This is the face half of a toy robot's helmet. It carries the visor and a small lamp board, and with the back half it closes round the neck and both ear caps. It must not turn on the neck.

From the seam plane, centreline and floor, in mm: the back half brings 2.3 mm screws at (±17, 136) and (±17, 97.5), seating 13 and 11 ahead of the seam. Its 4.7 bores slip 0.8 over this half's bosses and so locate the halves; each screw reaches 6.5 past its seat. The visor is 46 wide and spans heights 100 to 130. Its two lugs, with the board behind them, are screwed at heights 131 and 96.5 against seats 17 ahead. The neck is 18 in diameter between heights 89.4 and 92.2, under a 23 flange, with a 2.4 wide lug at its front. Ear caps centre at height 117.3; their recess floors lie 28.6 from the centreline, with a 14 neck and a 23.4 disc, and a 17.2 flange 1.5 inside that floor keeps each cap in.

The toy is dropped from 850 mm. Yearly need: 100,000.

The face takes the knocks in a drop and has to hold self-tapping screws, so I mould it in ABS with a 1.5 mm wall. It is a half dome drawn straight forward from the seam. The visor opening has 3° sides where steel shuts on steel, so it needs no slide.

Six bosses grow from the inside of the face, 4.6 mm across at their ends. Four meet the back half's screws. The other two end 17 mm ahead of the seam and take visor and board on the same screws; their pilot holes are 1.2 mm shallower because the lug uses up that much screw.

Half holes in the seam edge clasp the ear caps and the neck. The floor round the neck is about 2.7 mm thick and fills the groove under the flange. A slot with 0.1 mm of play takes the neck's lug and stops the head turning.

The model, in build123d:

```python
"""Helmet front. It lies on its seam, z = 0: z runs forward, y is the height above the floor and x = 0 the centreline."""

import math
from bisect import bisect
from functools import cache
from itertools import accumulate
from build123d import *

WALL = 1.5
DRAFT = 1.5  # shells
RIB_DRAFT = 0.7  # bosses and ribs
FIT_DRAFT = 0.55  # pilot holes, bearings and seats
SHUT = 3  # openings, where steel shuts on steel
GAP = 0.1
PILOT_D = 1.9
PILOT_DEPTH = 7.4
BOSS_D = 4.6
HELMET = [(0, 88), (16, 88.5), (30, 97), (31, 118), (30.5, 137), (16.5, 148.5), (0, 151)]
HELMET_MID, HELMET_FRONT, HELMET_BACK, FACE_TILT = 117, 33, 32, 0.04
FACE_FULL, SKULL_FULL = 2.7, 2.1
VISOR = [(0, 126.3, 0), (8.2, 126.3, 2), (10.8, 130.2, 1), (23, 130, 4.5), (23, 100.4, 6), (7, 99.8, 0.6), (6, 100.9, 0.6), (0, 100.9, 0)]
VISOR_LEVEL = 26
VISOR_SEAT = 17
VISOR_LUG = 1.2
VISOR_SCREWS = [(0, 131), (0, 96.5)]
HELMET_SCREWS = [(17, 136, 13), (17, 97.5, 11)]  # x, height, end of the boss
BAND = [(0, 121, 0), (34, 119, 0), (34, 130.6, 0), (0, 131.5, 0)]
BAND_HIGH = 1.2
EAR_Z = 117.3
EAR_R = 11.7
EAR_X = 28.6
EAR_WEB = 1.4
EAR_NECK = 7
EAR_PLAY = 0.4
NECK_R = 15.5
NECK_Z = 89
STEM_R = 9
STEM_TOP = 92.2
NECK_KEY = 2.4


def tan(degrees):
    return math.tan(math.radians(degrees))


def polar(r, degrees):
    return r * math.cos(math.radians(degrees)), r * math.sin(math.radians(degrees))


def both(points):
    """Each point and its mirror image across x = 0."""
    return [(s * p[0], *p[1:]) for p in points for s in (-1, 1)]


def whole(half, axis=0):
    """An outline from its half, which begins and ends on the line of symmetry; counter-clockwise."""
    other = [tuple(-v if i == axis else v for i, v in enumerate(p)) for p in half[-2:0:-1]]
    return (half + other)[:: -1 if axis else 1]


def oblong(x, y, length, width, r=0):
    return [(x + a * length / 2, y + b * width / 2, r) for a, b in ((-1, -1), (1, -1), (1, 1), (-1, 1))]


def outline(corners, z=0.0, inset=0.0):
    """A wire through corners (x, y, radius), drawn in by inset."""
    ring = [(Vector(x, y, z), r) for x, y, r in corners]
    if sum(a.cross(b).Z for (a, _), (b, _) in zip(ring, ring[1:] + ring[:1])) < 0:
        ring.reverse()
    turns = []
    for (a, _), (p, r), (b, _) in zip(ring[-1:] + ring, ring, ring[1:] + ring[:1]):
        u, v = (p - a).normalized(), (b - p).normalized()
        bend = math.atan2(u.cross(v).Z, u.dot(v))
        if abs(bend) < 1e-6:
            continue
        inward = Vector(-u.Y - v.Y, u.X + v.X).normalized()
        p += inward * (inset / math.cos(bend / 2))
        r = max(r - math.copysign(1, bend) * inset, 0.15) if r else 0
        leg = r * math.tan(abs(bend) / 2)
        turns.append((p - u * leg, p + inward * math.copysign(r / math.cos(bend / 2) - r, bend), p + v * leg))
    edges = []
    for (a, m, b), (c, _, _) in zip(turns, turns[1:] + turns[:1]):
        if (a - b).length > 1e-6:
            edges.append(Edge.make_three_point_arc(a, m, b))
        edges.append(Edge.make_line(b, c))
    return Wire(edges)


def drafted(corners, z0, z1, draft=RIB_DRAFT, inset=0.0, level=None):
    """A prism from z0 to z1 that narrows toward z1; it has its drawn size at level (z0 if left out)."""
    level = z0 if level is None else level
    lean = tan(draft) * math.copysign(1, z1 - z0)
    if not draft:
        return Solid.extrude(Face(outline(corners, z0, inset)), (0, 0, z1 - z0))
    return Solid.make_loft([outline(corners, z, inset + lean * (z - level)) for z in (z0, z1)], ruled=True)


def turned(profile, at=(0, 0, 0), along=(0, 0, 1)):
    """A solid of revolution from (radius, length) points; a profile that ends off the axis is closed on it."""
    points = [(0, profile[0][1])] * bool(profile[0][0]) + list(profile) + [(0, profile[-1][1])] * bool(profile[-1][0])
    plane = Plane((*at, 0)[:3], x_dir=(0.6, 0.8, 0) if along[2] else (0, 0, -1), z_dir=along)
    face = Face(Wire.make_polygon([plane.from_local_coords((r, 0, h)) for r, h in points]))
    return Solid.revolve(face, 360, Axis(plane.origin, plane.z_dir))


def below(z=0.0):
    return Solid.make_box(400, 400, 100, Plane((-200, -200, z - 100)))


def rounded(full, c, s):
    """Where the ray (c, s) meets the unit superellipse. full: 2 a circle, 20 nearly a square."""
    r = (c ** full + s ** full) ** (1 / full)
    return c / r, s / r


def quadrant(full, wide, high, count):
    """Points on a quarter superellipse, from (1, 0) nearly to (0, 1), closer where it turns."""
    on = lambda k: rounded(full, *polar(1, 89 * k / 400))
    fine = [on(k) for k in range(401)]
    heading = [math.atan2(h ** (full - 1) / high, s ** (full - 1) / wide) for s, h in fine]
    steps = [math.hypot((b[0] - a[0]) * wide, (b[1] - a[1]) * high) + (v - u) * (wide + high) / 7
             for a, b, u, v in zip(fine, fine[1:], heading, heading[1:])]
    run = [0, *accumulate(steps)]
    spots = [(min(bisect(run, d := run[-1] * k / (count - 1)) - 1, 399), d) for k in range(count)]
    return [on(i + (d - run[i]) / steps[i]) for i, d in spots]


def dome(corners, middle, depth, wall=0.0, rings=16, per=3):
    """A half shell's body, lofted from its rim on z = 0 to its crown. corners: (x, y, fullness), the control points of the rim,
    counter-clockwise; depth(x, y): the crown. With a wall it is the room inside, and reaches past the parting."""
    rim = []
    for i in range(len(corners)):
        for t in (k / per for k in range(per)):
            weights = ((1 - t) ** 3, 3 * t ** 3 - 6 * t * t + 4, -3 * t ** 3 + 3 * t * t + 3 * t + 1, t ** 3)
            rim.append([sum(w * corners[(i + j - 1) % len(corners)][c] for j, w in enumerate(weights)) / 6 for c in range(3)])
    slope = lambda f, x, y: (f(x + 0.5, y) - f(x - 0.5, y), f(x, y + 0.5) - f(x, y - 0.5))
    crown = lambda x, y: depth(x, y) - wall * math.hypot(1, *slope(depth, x, y))
    centre, ribs, past = Vector(*middle), [], 0.2 * (wall > 0)
    top, (gx, gy) = crown(*middle), slope(crown, *middle)
    for before, (x, y, full), after in zip(rim[-1:] + rim, rim, rim[1:] + rim[:1]):
        out = Vector(after[1] - before[1], before[0] - after[0]).normalized()
        spoke = Vector(x, y) - out * wall - centre
        rib, rise = [], crown(*tuple(centre + spoke)[:2])
        for s, h in quadrant(full, spoke.length, rise, rings):
            p = centre + spoke * (s * (1 - h * rise * tan(DRAFT) / spoke.dot(out)))
            rib.append(p + Vector(0, 0, h * crown(p.X, p.Y) - past * (1 - h)))
        rib[-1] = Vector(p.X, p.Y, top + gx * (p.X - centre.X) + gy * (p.Y - centre.Y))
        ribs.append(rib)
    curves = [Wire([Edge.make_spline(rib, parameters=list(range(rings)))]) for rib in ribs]
    skin = Shell.make_loft(curves + curves[:1])
    ends = [Face(Wire([edge])) for edge in skin.edges() if edge.is_closed]
    return Solid(Shell(skin.faces() + ends)).fix()


def boss(at, end, top=40):
    """The boss that a screw cuts into: its end is chamfered, to enter a well."""
    return turned([(BOSS_D / 2 - 0.3, end), (BOSS_D / 2, end + 0.3), (BOSS_D / 2 + (top - end) * tan(RIB_DRAFT), top)], at[:2])


def pilot(at, end, depth=PILOT_DEPTH):
    return turned([(PILOT_D / 2 + 0.3, end - 1), (PILOT_D / 2 + 0.3, end), (PILOT_D / 2, end + 0.3),
                   (PILOT_D / 2 - depth * tan(FIT_DRAFT), end + depth)], at[:2])


@cache
def helmet_body(front, wall=0.0):
    full = FACE_FULL if front else SKULL_FULL
    depth = lambda x, z: HELMET_FRONT - FACE_TILT * (z - HELMET_MID) if front else HELMET_BACK
    return dome([(x, z, full) for x, z in whole(HELMET)], (0, HELMET_MID), depth, wall, rings=14)


def ear_seats():
    """The recess and the hole for each ear cap."""
    profile = [(EAR_NECK + GAP, EAR_X - 4), (EAR_NECK + GAP, EAR_X - 0.25), (EAR_R + EAR_PLAY, EAR_X), (EAR_R + EAR_PLAY + 0.3, EAR_X + 5)]
    return [turned(profile, (0, EAR_Z), (s, 0, 0)) for s in (-1, 1)]


def neck_seat():
    """The seat and the hole for the neck."""
    return turned([(NECK_R + 3, NECK_Z - 3), (NECK_R + 3, NECK_Z - 0.1), (STEM_R + GAP, NECK_Z + 0.4), (STEM_R + GAP, STEM_TOP + 2)], along=(0, 1, 0))


def visor_opening(inset=0.0, start=VISOR_SEAT - 3):
    return drafted(whole(VISOR), start, HELMET_FRONT + 2, SHUT, inset, VISOR_LEVEL)


def helmet_shell(front, posts):
    with BuildPart() as room:
        add(helmet_body(front, WALL))
        webs = [turned([(1, EAR_X - EAR_WEB + 0.4), (24, EAR_X - EAR_WEB - 0.8), (24, EAR_X + 5)], (0, EAR_Z), (s, 0, 0)) for s in (-1, 1)]
        floor = turned([(30, NECK_Z - 3), (30, STEM_TOP + 0.9), (1, STEM_TOP - 0.55)], along=(0, 1, 0))
        add([*webs, floor], mode=Mode.SUBTRACT)
        add(posts, mode=Mode.SUBTRACT)
    with BuildPart() as shell:
        add(helmet_body(front))
        if not front:
            add(helmet_body(front, -BAND_HIGH).intersect(drafted(whole(BAND), -1, HELMET_BACK + 3, 2)).solids())
        add(turned([(NECK_R, NECK_Z - 0.5), (NECK_R, STEM_TOP + 1)], along=(0, 1, 0)).cut(below()))
        add(room.part, mode=Mode.SUBTRACT)
        add([*ear_seats(), neck_seat()], mode=Mode.SUBTRACT)
    return shell.part


def neck_key(play=0.0):
    return drafted(oblong(0, (NECK_Z + STEM_TOP) / 2, NECK_KEY + 2 * play, STEM_TOP - NECK_Z + 1 + 20 * play), STEM_R - 1, STEM_R + 2 + play, SHUT)


@cache
def make_helmet_front():
    screws = both(HELMET_SCREWS)
    with BuildPart() as p:
        add(helmet_shell(True, [boss(s, s[2]) for s in screws] + [boss(s, VISOR_SEAT) for s in VISOR_SCREWS]))
        add(visor_opening(), mode=Mode.SUBTRACT)
        add([pilot(s, s[2]) for s in screws] + [pilot(s, VISOR_SEAT, PILOT_DEPTH - VISOR_LUG) for s in VISOR_SCREWS], mode=Mode.SUBTRACT)
        add(neck_key(GAP), mode=Mode.SUBTRACT)
    return p.part


result = make_helmet_front()
```
